Once a motor's coils are wound, each slot needs its mouth shut and its two coils, which belong to different phases on a 325 V bus, kept apart. The slot is lined over 104 mm; measured along the centre line of either neighbouring pole (30° apart), the liner's lips present their inner faces 37.35 mm from the motor's axis, with a 2.7 mm opening between them, and the lined slot bottom lies at 47.65 mm. The coils start at 37.85 mm and stand 2 mm apart, the lined pole flanks are 5.1 mm from each pole's centre line with 0.65 mm corner radii, and 72,000 slots a year are closed this way, at about 100 °C.

One T section does both jobs. The head lies on the liner's two lips and bridges the opening; the web runs down between the coils.

The head fills the 0.5 mm between lips and copper. It is bent in the middle to follow the 30° between the poles, and stops 5.75 mm from each pole's centre line, where the liner's corner radius begins. The web is 0.5 mm thick in a 2 mm gap, so it has 0.75 mm a side to slide past uneven turns. It ends 0.1 mm short of the lined slot bottom.

The section doesn't change along its length, so it is PET profile cut to 104 mm, level with the liner at both ends. It pushes in endways after winding.

The part in CadQuery (millimetres):

```python
"""Slot wedge. Its head lies on both lips of the liner and shuts the slot; its web parts the two phases in it."""

import cadquery as cq
from math import cos, radians, sin, tan

STACK_L = 102
CORE_DRAFT = 2.5
SHEET_T, END_SHEETS = 0.5, 4
POLES, POLE_W = 12, 9.5
POLE_PITCH = 360 / POLES
POLE_L = STACK_L - 2 * END_SHEETS * SHEET_T
SHOE_BACK = 37
SLOT_BOTTOM = 48
SLOT_R = 1
LINER_T = 0.35
CUFF_L = 3
CUFF_PLAY = 0.1
LINER_L = POLE_L + 2 * CUFF_L
WEDGE_T = 0.5
COIL_IN, COIL_OUT = SHOE_BACK + LINER_T + WEDGE_T, SLOT_BOTTOM - LINER_T


def turned(point, angle):
    (x, y), a = point, radians(angle)
    return x * cos(a) - y * sin(a), x * sin(a) + y * cos(a)


def lean(height, angle=CORE_DRAFT):
    """How far a face at this angle moves over a height: here the head's slope, over half the web's thickness."""
    return height * tan(radians(angle))


def both_sides(half):
    """Corners (x, y) of half an outline, followed by their mirror images about x."""
    return [*half, *((x, -y) for x, y in reversed(half) if y)]


def under_shoe(x, y):
    """A point in the coordinates of a pole, as seen from the slot beside it."""
    return turned((x, y), -POLE_PITCH / 2)


def shoes_meet(x):
    return x / cos(radians(POLE_PITCH / 2)), 0


lip, edge = SHOE_BACK + LINER_T, POLE_W / 2 + SLOT_R
root = shoes_meet(COIL_IN)[0] - lean(WEDGE_T / 2, POLE_PITCH / 2)

result = (
    cq.Workplane("XY")
    .polyline(both_sides([shoes_meet(lip), under_shoe(lip, edge), under_shoe(COIL_IN, edge),
                          (root, -WEDGE_T / 2), (COIL_OUT - CUFF_PLAY, -WEDGE_T / 2)]))
    .close()
    .extrude(LINER_L)
)
```
